This part joins a 1.4 kg camera turret to a UAV's nose and holds its roll bearing and motor on one axis. Measured aft from its front face, it enters a ring bored 126 mm, with a shoulder at 14 and eight M3 screws at 6 that lean 9° from radial, and must keep rain out; a bearing of 42 by 7 sits from 13, a stator of 50 from 27, and a cap with a 50 mm spigot closes it at 43 with four M2.5 screws on 55. A stop screw M3 stands 35 to starboard of the axis, four M4 screws on 101 hold weights behind, and a driver must reach four screws at ±34 across and ±16 up; landing puts 180 N on the turret 100 mm ahead of the bearing, and 200 are needed a year.

Everything here is round and must share one axis, so the housing is turned from 6061-T6 and then drilled and tapped.

A rim of 125.9 mm fits the nose ring and stops on its shoulder. A groove from 9.8 to 12 mm, behind the nose screws, takes an O-ring 123 × 1.5; it is squeezed from 1.5 to 1.2 mm and keeps out water that comes past the screws.

A 2.5 mm web joins the rim to a tube 60 mm across. Inside, the bores open step by step toward the rear: 42.03 for the bearing and 50.04 for the stator. Both can be cut in one set-up, so rotor and stator run true. The tube's 5 mm wall has the cap's threads in its middle.

Four holes of 6.5 mm in the web let a driver through to the turret's screws, so the turret can be opened without breaking a bond. Left open they would let rain through, so rubber plugs close them again. The plugs are pushed in from behind and end flush with the web's front, because the turret's arm that meets the stop screw passes only 0.8 mm ahead of it. The holes for the stop and weight screws are 0.2 and 0.5 mm wider than the screws and would let rain through too, so these screws are fitted with their heads in front and silicone sealant under them; it is renewed whenever a screw has been out.

CAD program (OpenSCAD, mm):

```openscad
/*
Roll housing. Its rim is the spigot that goes into the nose.

z runs aft from its front face, x up and y to port.
*/

$fn = 96;

PITCH = 0.45;  // M2.5, metric coarse
HULL = [[0, 66.5], [8, 67.8]];  // z, radius of the nose's skin around the rim
ROLL_STOP_R = 35;
// diameter, z, chamfer
HOUSING_OUT = [[125.9, 0, 0.5], [125.9, 14, 0.5], [60, 14], [60, 43, 0.5]];
HOUSING_IN = [[116, 0, 0.5], [116, 11.5], [39, 11.5, 0.3], [39, 13], [42.03, 13], [42.03, 20, 0.4], [48, 20], [48, 27, 0.2], [50.04, 27], [50.04, 43, 0.5]];
SEAL_GROOVE = [123.6, 9.8, 12];  // for O-ring 123 x 1.5
ACCESS_D = 6.5;  // holes in the web, plugged in use, through which a driver reaches the turret's screws
WEIGHT_PCD = 101;
CAP_PCD = 55;
CAP_THREAD = 6;
ARM_Y = 31;
ARM_T = 6;
ARM_SCREWS = [-16, 16];
NOSE_SCREW_Z = 5.5;

WEB_TOP = HOUSING_OUT[1][1];
HOUSING_WEB = WEB_TOP - HOUSING_IN[1][1];


module bolt_circle(d, count, start = 45, z = 0) {
    for (k = [0 : count - 1])
        rotate([0, 0, start + 360 * k / count])
            translate([d / 2, 0, z])
                children();
}

// Goes down from the origin, and over it to open the face.
module hole(d, depth, over = 1) {
    translate([0, 0, -depth])
        cylinder(d = d, h = depth + over);
}

module tap_hole(d, thread) {
    hole(d, thread);
    hole(d - PITCH, round(10 * (thread + 2.5 * PITCH)) / 10);
}

function towards(a, b, size) = a + size * (b - a) / norm(b - a);

function point(row) = [row[0] / 2, row[1]];

// The points of a half section, with two for each chamfered corner.
function outline(rows) = let (n = len(rows)) [
    for (i = [0 : n - 1])
        let (
            row = rows[i],
            p = point(row),
            before = point(rows[(i + n - 1) % n]),
            after = point(rows[(i + 1) % n])
        )
        each len(row) == 3
            ? [towards(p, before, row[2]), towards(p, after, row[2])]
            : [p]
];

// The half section (radius, z) of a turned piece, spun about z.
module spun(outside, inside, groove) {
    rows = concat(outside, [for (i = [len(inside) - 1 : -1 : 0]) inside[i]]);
    rotate_extrude($fn = 360)
        difference() {
            polygon(outline(rows));
            translate([groove[0] / 2, groove[1]])
                square([groove[0] / 2, groove[2] - groove[1]]);
        }
}

// Square to the nose's conical skin.
module nose_holes() {
    slope = (HULL[1][1] - HULL[0][1]) / (HULL[1][0] - HULL[0][0]);
    radius = HULL[0][1] + slope * NOSE_SCREW_Z;
    bolt_circle(2 * radius, 8, start = 22.5, z = NOSE_SCREW_Z)
        rotate([0, 90 + atan(slope), 0])
            translate([0, 0, 0.05])
                hole(3, 12);
}

difference() {
    spun(HOUSING_OUT, HOUSING_IN, SEAL_GROOVE);

    nose_holes();

    // roll stop
    translate([0, -ROLL_STOP_R, WEB_TOP])
        hole(3.2, HOUSING_WEB + 1);

    // access holes
    for (way = [1, -1], x = ARM_SCREWS)
        translate([x, way * (ARM_Y + ARM_T / 2), WEB_TOP])
            hole(ACCESS_D, HOUSING_WEB + 1);

    // stop and weight screws are fitted with sealant under their heads
    bolt_circle(WEIGHT_PCD, 4, z = WEB_TOP)
        hole(4.5, HOUSING_WEB + 1);

    // cap threads
    bolt_circle(CAP_PCD, 4, z = HOUSING_OUT[3][1])
        tap_hole(2.5, CAP_THREAD);
}
```
